A servo motor is to be bolted to a gearbox whose flange is larger than the motor's. The piece between them also closes the gearbox's oil room. Distances run from its gearbox face, along the motor's axis.

- Gearbox side: spigot 108 h6, 3 mm high; flange 120 mm across flats, sealed by a flat fibre gasket round the spigot, 0.5 mm thick and 0.45 mm when squeezed; four M6 studs on a 123 mm circle, first at 64° from the horizontal, with nuts 10 mm across flats.
- Motor side, at 25.5 mm: pilot 60 h6, 7 mm long, with an O-ring; flange about 102 mm across; four M6 screws at ±36 mm, reaching 11 mm in.
- The motor's pinion meshes at fixed centres, so the two fits must share one axis.
- Load: 8 Nm peak reaction, and an overhung motor of up to 6 kg.
- An M10 × 1 oil opening on top.
- Oil inside, water spray outside.

Make 4,000 a year.

Two round fits on one axis set the gear centres, so both registers are turned: 108 mm, 3 mm deep, and 60 mm at the motor's end. Most of the rest can stay as cast, and at 4,000 a year that points to die-cast aluminium A380.

An 8 mm flange takes the studs in 6.6 mm holes with milled seats for the nuts. Behind it the body narrows to a neck 85 mm square. Each stud stands about 55 mm from the axis, measured square to the neck's nearest side, so the nuts clear the neck and a spanner gets to them.

The inside is cored out from the gearbox end, which leaves walls of about 4 mm and a ring 7 mm deep for the motor's pilot. The motor's end has a 0.4 mm chamfer to lead the O-ring in. Its four M6 threads are 13 mm deep for screws that reach 11 mm.

A boss on top carries the M10 × 1 oil hole, with a flat 16 mm seat for its sealing ring.

The part in FreeCAD (millimetres):

```python
"""Adapter."""

import FreeCAD as App
import Part
from FreeCAD import Vector
import math

DRAFT, STOCK = 1, 0.6  # castings' draft and machining stock
FLANGE_FLAT = 60
FLANGE_D = 134
STUD_CIRCLE = 123
STUD_ANGLE = 64
STUDS = [(STUD_CIRCLE / 2 * math.cos(math.radians(a)), STUD_CIRCLE / 2 * math.sin(math.radians(a)))
         for a in range(STUD_ANGLE, 360, 90)]
REGISTER_D, REGISTER, MOUTH_D = 108, 3, 102
SEAT_D = 16
ADAPTER, ADAPTER_FLANGE, NECK, PLUG_Z, OIL_SEAT = 25.5, 8, 42.5, 11, FLANGE_FLAT - 0.5
PILOT_D, PILOT = 60, 7
BULGE = 51
CORNER = 44.5
BOLT = 36
BOLTS = [(x, y) for x in (-BOLT, BOLT) for y in (-BOLT, BOLT)]
CLEAR = {3: 3.4, 4: 4.5, 5: 5.5, 6: 6.6, 8: 9}
MOTOR_HOLE = (5, 16, 6, 13)
OIL_HOLE = (9, 16.5, 10, 10.5)


def turned(profile):
    """A round body about Z from its (radius, z) outline."""
    points = [Vector(r, 0, z) for r, z in profile]
    face = Part.Face(Part.makePolygon(points + points[:1]))
    return face.revolve(Vector(0, 0, 0), Vector(0, 0, 1), 360)


def outline(corners, inset=0):
    """A wire from counterclockwise corners (x, y) or (x, y, radius), moved inward by the inset."""
    points = [Vector(c[0], c[1], 0) for c in corners]
    bends = []
    for i, corner in enumerate(corners):
        u = (points[i] - points[i - 1]).normalize()
        v = (points[(i + 1) % len(points)] - points[i]).normalize()
        n1, n2 = Vector(-u.y, u.x, 0), Vector(-v.y, v.x, 0)  # both point into the face
        turn = u.cross(v).z
        radius = math.copysign(corner[2] if len(corner) == 3 else 0, turn)  # negative in a hollow corner
        center = points[i] + (v - u) * (radius / turn)
        radius -= inset
        bends.append((center - n1 * radius, center - (n1 + n2).normalize() * radius, center - n2 * radius))
    edges = []
    for i, (start, middle, end) in enumerate(bends):
        edges.append(Part.LineSegment(bends[i - 1][2], start).toShape())
        if len(corners[i]) == 3:
            edges.append(Part.Arc(start, middle, end).toShape())
    return Part.Wire(edges)


def oblong(x0, y0, x1, y1, r):
    return [(x0, y0, r), (x1, y0, r), (x1, y1, r), (x0, y1, r)]


def around(quarter):
    """Corners of one quadrant, mirrored into all four."""
    return [(x * i, y * j, r) for i, j in ((1, 1), (-1, 1), (-1, -1), (1, -1)) for x, y, r in quarter[::i * j]]


def level(z):
    """A placement at a height, facing up."""
    return App.Placement(Vector(0, 0, z), App.Rotation())


def upright(y):
    """A placement whose x and y are the piece's x and z, facing -y."""
    return App.Placement(Vector(0, y, 0), App.Rotation(Vector(1, 0, 0), 90))


def top_of(height):
    """A placement on the oil plug's axis, facing +y."""
    return App.Placement(Vector(0, height, PLUG_Z), App.Rotation(Vector(1, 0, 0), -90))


def drafted(plane, corners, depth, angle=DRAFT, both=False):
    """The outline extruded from the plane, narrowing by its draft; a negative depth goes the other way."""
    inset = abs(depth) * math.tan(math.radians(angle))
    far = outline(corners, inset).translated(Vector(0, 0, depth))
    body = Part.makeLoft([outline(corners), far], True, True)
    if both:
        body = body.fuse(body.mirror(Vector(0, 0, 0), Vector(0, 0, 1)))
    return body.transformed(plane.toMatrix())


def drill(d, depth, tap=None, thread=None):
    """A drilled hole from z = 0 down to the drill's point; a thread is drawn plain at its major diameter."""
    steps = [(tap / 2, 0), (tap / 2, -thread), (d / 2, -thread)] if tap else [(d / 2, 0)]
    return turned([(0, 0), *steps, (d / 2, -depth), (0, -depth - 0.3 * d)])


def pin(d, depth):
    """A die's tapered pin, from just above z = 0 downward."""
    return turned([(0, 1), (d / 2, 1), (d / 2 - (depth + 1) * math.tan(math.radians(DRAFT)), -depth), (0, -depth)])


def motor_flange(grow=0):
    """A square with bulging sides."""
    c, b = CORNER + grow, BULGE + grow
    r = 6
    side = (c**2 + (b - c)**2) / (2 * (b - c))  # radius of the bulging sides
    m = side - b
    k = (math.sqrt(2 * (side - r)**2 - m**2) - m) / 2  # the corner's arc is centred on (k, k)
    x, y = (k + m) * side / (side - r) - m, k * side / (side - r)
    e = k + r / math.sqrt(2)
    quarter = [
        Part.Arc(Vector(x, -y, 0), Vector(b, 0, 0), Vector(x, y, 0)).toShape(),
        Part.Arc(Vector(x, y, 0), Vector(e, e, 0), Vector(y, x, 0)).toShape(),
    ]
    edges = [edge.rotated(Vector(0, 0, 0), Vector(0, 0, 1), a) for a in (0, 90, 180, 270) for edge in quarter]
    return Part.Face(Part.Wire(edges))


def adapter_cores():
    """The room toward the gears, and the cored holes toward the motor."""
    a, b = NECK - 4, BOLT - 6
    quarter = [(a, b, 2), (b, b, 5), (b, a, 2)]
    front = [
        turned([(0, -STOCK), (REGISTER_D / 2 - 0.4, -STOCK), (REGISTER_D / 2 - STOCK, REGISTER - STOCK),
                (MOUTH_D / 2 + 1, REGISTER - STOCK), (MOUTH_D / 2, 5), (0, 5)]),
        drafted(level(4), around(quarter), ADAPTER - PILOT - 4, 3),
        drafted(level(4), oblong(-12.5, 30, 12.5, NECK + 3, 3), ADAPTER - PILOT - 4.5, 3),
    ]
    rear = [turned([(0, ADAPTER - PILOT), (PILOT_D / 2 - 0.7, ADAPTER - PILOT),
                    (PILOT_D / 2 - 0.4, ADAPTER + 1), (0, ADAPTER + 1)])]
    rear += [pin(4.6, 16).translated(Vector(x, y, ADAPTER)) for x, y in BOLTS]
    return front + rear


def cast_adapter():
    r = FLANGE_D / 2
    flange = turned([(0, -STOCK), (r, -STOCK), (r, 4), (r - 3.5, 11), (0, 11)])
    flange = flange.common(drafted(upright(0), oblong(-FLANGE_FLAT - 0.3, -5, FLANGE_FLAT + 0.3, ADAPTER_FLANGE + 0.8, 1.5),
                                   FLANGE_FLAT, 0.5, both=True))
    neck = Part.Face(outline([(NECK + 0.8, 0), (NECK, NECK, 7), (-NECK, NECK, 7),
                              (-NECK - 0.8, 0), (-NECK, -NECK, 7), (NECK, -NECK, 7)]))
    neck = neck.extrude(Vector(0, 0, ADAPTER - 6)).translated(Vector(0, 0, 5))
    # seat for the motor
    seat = motor_flange(0.3).extrude(Vector(0, 0, 5 + STOCK)).translated(Vector(0, 0, ADAPTER - 5))
    seat = seat.common(drafted(upright(0), oblong(-60, ADAPTER - 3.4, 60, ADAPTER + 5, 1.5), 60, both=True))
    pad = drafted(upright(NECK - 1), oblong(-16, 6, 16, ADAPTER - 1, 1), -8.5, 3)
    plug = top_of(0).toMatrix()
    boss = turned([(0, 49), (11.5, 49), (11.5, 50.3), (10.4, 51.5),
                   (10, FLANGE_FLAT + 0.3), (0, FLANGE_FLAT + 0.3)]).transformed(plug)
    bore = turned([(0, NECK), (3.7, NECK), (4.1, 62), (0, 62)]).transformed(plug)
    casting = flange.multiFuse([neck, seat, pad, boss]).removeSplitter()
    return casting.cut(bore).cut(adapter_cores()).removeSplitter()


adapter = cast_adapter()
adapter = adapter.cut(turned([
    (0, -2), (80, -2), (80, 0), (REGISTER_D / 2, 0), (REGISTER_D / 2, REGISTER), (PILOT_D / 2, REGISTER), (PILOT_D / 2, ADAPTER - 1),
    (PILOT_D / 2 + 0.4, ADAPTER), (80, ADAPTER), (80, ADAPTER + 2), (0, ADAPTER + 2)]))
holes = []
for x, y in STUDS:
    holes.append(Part.makeCylinder(6, 3, Vector(x, y, ADAPTER_FLANGE)))
    holes.append(drill(CLEAR[6], ADAPTER_FLANGE).translated(Vector(x, y, ADAPTER_FLANGE)))
for x, y in BOLTS:
    holes.append(drill(*MOTOR_HOLE).translated(Vector(x, y, ADAPTER)))
holes.append(Part.makeCylinder(SEAT_D / 2, 2, Vector(0, OIL_SEAT, PLUG_Z), Vector(0, 1, 0)))
holes.append(drill(*OIL_HOLE).transformed(top_of(OIL_SEAT).toMatrix()))  # oil plug, M10 x 1
adapter = adapter.cut(holes).removeSplitter()

result = adapter
Part.show(result)
```
